- Closes one end of an aircraft battery case and carries that end's weight into the airframe.
- Datum: the case's axis.
- Case: rectangular tube, 255 × 295 mm inside, wall 2.5 mm, inner corners of 2.5 mm.
- A silicone pad lies against the inner face, squeezed by 1 mm to seal the case and press the modules together.
- A round plug of 50 mm, or a bonded vent of 51.9 mm, passes through the centre.
- Airframe screws: M6 through both long side walls, 90 mm above and below the axis. The case itself is closed by one M5 through each short wall.
- The pack weighs about 170 kg, shared by two ends. A failed cell can raise the pressure to 0.3 bar before the vent opens.
- Each gram counts: eight plates fly on every aircraft, 400 a year.

At 0.3 bar the gas pushes with 0.03 × 255 × 295 = 2.3 kN, and the screws enter from the sides, so the plate needs a deep edge more than a thick middle. I start from 12 mm aluminium 6061, which gives an M6 thread 3 mm of metal on each side.

The outline is cut by laser, 0.2 mm clear of the case all round, with the 52 mm port. Four pockets are then milled from the outside down to a 3 mm floor. They take out about 1.1 kg of 2.4 kg. The inner face stays flat and whole, because the silicone pad seals on it.

Ribs remain round the port and between the pockets. Rims of 22 mm at the long sides and 19 mm at the middle of the short ones hold the blind threads, M6 × 14 deep and M5 × 11 deep, so no screw breaks through into a pocket. The plate is anodised.

The part in FreeCAD (millimetres):

```python
"""Pack end plate."""

import FreeCAD as App
import Part
from FreeCAD import Vector

SIDE_X = 130
PACK = (2 * SIDE_X, 300, 1300)
PACK_WALL = 2.5
PACK_END = 12
PACK_BOLT = 90
PACK_PLAY = 0.2
PACK_PLUG = 52
PITCH = {3: 0.5, 4: 0.7, 5: 0.8, 6: 1.0, 8: 1.25, 10: 1.5, 12: 1.75, 16: 2.0, 20: 2.5}


def oblong(x0, x1, y0, y1, r, z=0):
    """A block of the plate's thickness with rounded upright edges, standing at height z."""
    block = Part.makeBox(x1 - x0, y1 - y0, PACK_END, Vector(x0, y0, z))
    return block.makeFillet(r, [e for e in block.Edges if e.BoundBox.ZLength > PACK_END / 2])


def pilot_depth(d, depth):
    return depth + 3 * PITCH[d]


def drill(part, holes):
    """Cuts the blind tapped holes in the part. Threads stand at their major diameter."""
    tools = []
    for at, along, d, depth in holes:
        r, core = d / 2, (d - PITCH[d]) / 2
        pilot = pilot_depth(d, depth)
        points = [(0, -3), (r, -3), (r, depth), (core, depth), (core, pilot), (0, pilot + 0.6 * core), (0, -3)]
        profile = Part.Face(Part.makePolygon([Vector(x, 0, z) for x, z in points]))
        tool = profile.revolve(Vector(0, 0, 0), Vector(0, 0, 1), 360)
        tool.Placement = App.Placement(Vector(*at), App.Rotation(Vector(0, 0, 1), Vector(*along)))
        tools.append(tool)
    return part.cut(tools)


PACK_ROOM = [size - 2 * (PACK_WALL + PACK_PLAY) for size in PACK[:2]]
# at, along, d, depth
PACK_END_HOLES = [*(((way * PACK_ROOM[0] / 2, y, PACK_END / 2), (-way, 0, 0), 6, 14) for way in (1, -1) for y in (PACK_BOLT, -PACK_BOLT)),
                  *(((0, way * PACK_ROOM[1] / 2, PACK_END / 2), (0, -way, 0), 5, 11) for way in (1, -1))]
PACK_END_FLOOR = 3
PACK_END_POCKETS = [pocket.rotated(Vector(0, 0, 0), Vector(0, 0, 1), turn)
                    for turn in (0, 180)
                    for pocket in (oblong(40, 105, -137, 137, 12, PACK_END_FLOOR), oblong(-33, 33, 40, 128, 12, PACK_END_FLOOR))]


def pack_end_blank():
    w, h = PACK_ROOM
    plate = oblong(-w / 2, w / 2, -h / 2, h / 2, PACK_WALL + 0.5)
    return plate.cut(Part.makeCylinder(PACK_PLUG / 2, PACK_END + 2, Vector(0, 0, -1)))


end = pack_end_blank().cut(PACK_END_POCKETS)
end = drill(end, PACK_END_HOLES)

result = end.removeSplitter()
Part.show(result)
```
